On a load carrier, a raised stand holds the front of a 500 kg floor assembly on two plastic horns. This part is the crosspiece that links the horns' carriers to the legs. Positions count from its middle, across the track.

- Two steel legs, 50 mm square, stand under it at 128 mm on either side.
- At each end a steel block, 80 mm square, carries a horn; the blocks' inner faces are at 245 mm.
- The blocks reach from 8 mm below the legs' tops to 68 mm above them. Stay within that.
- The horns bear at 345 mm. Half the load, 2.45 kN, may land on one of them first.
- Legs, crosspiece and blocks form one rigid, painted unit.
- 120 a year.

Outside the legs the bar is a cantilever. From the horn at 345 to the leg's outer face at 153 there are 192 mm, so 2.45 kN gives 470 Nm. A square tube of 50 x 50 x 4 has a section modulus of about 9.5 cm³ and sees 50 MPa, well inside S235.

A closed section also resists the twist when a load touches a horn off its centre line. At 50 mm it is as wide as the legs, so the walls line up for welding, and it stays below the tops of the end blocks.

The tube is sawn square to 490, which just fills the space between the blocks. Welding closes both ends, so a 6 mm hole in the middle of one wall lets the hot air out. That wall faces down, where no dirt settles in the hole.

The part in build123d (millimetres):

```python
"""Stand bar. z runs along it from its middle, across the track; y points up."""

from collections import namedtuple
from build123d import *

Tube = namedtuple("Tube", "w h wall length")
WALL = 4  # of all tubes but the end blocks
VENT_D = 6  # lets the air out of a tube that is welded shut
STAND_BAR = Tube(50, 50, WALL, 490)
DOWN = (Align.CENTER, Align.CENTER, Align.MAX)
FACING = {"+z": ((1, 0, 0), (0, 0, 1)), "-z": ((1, 0, 0), (0, 0, -1)), "+x": ((0, 1, 0), (1, 0, 0)),
          "-x": ((0, 1, 0), (-1, 0, 0)), "+y": ((1, 0, 0), (0, 1, 0)), "-y": ((1, 0, 0), (0, -1, 0))}


def at(x=0, y=0, z=0, way="+z", turn=0):
    """The place whose own z axis points that way, turned about it."""
    return Location(Plane((x, y, z), *FACING[way])) * Rot(0, 0, turn)


def tube_section(tube):
    with BuildSketch() as section:
        RectangleRounded(tube.w, tube.h, 2 * tube.wall)
        RectangleRounded(tube.w - 2 * tube.wall, tube.h - 2 * tube.wall, tube.wall, mode=Mode.SUBTRACT)
    return section.sketch


def holes(spots, d, depth=None, face=Location()):
    """Cuts holes into that face: right through, or flat-bottomed."""
    with Locations(*[face * Pos(*spot) for spot in spots]):
        if depth:
            Cylinder(d / 2, depth, align=DOWN, mode=Mode.SUBTRACT)
        else:
            Hole(d / 2)


CENTRE = [(0, 0)]

with BuildPart() as bar:
    extrude(tube_section(STAND_BAR), STAND_BAR.length / 2, both=True)
    holes(CENTRE, VENT_D, WALL, at(0, -STAND_BAR.h / 2, 0, "-y"))

result = bar.part
```
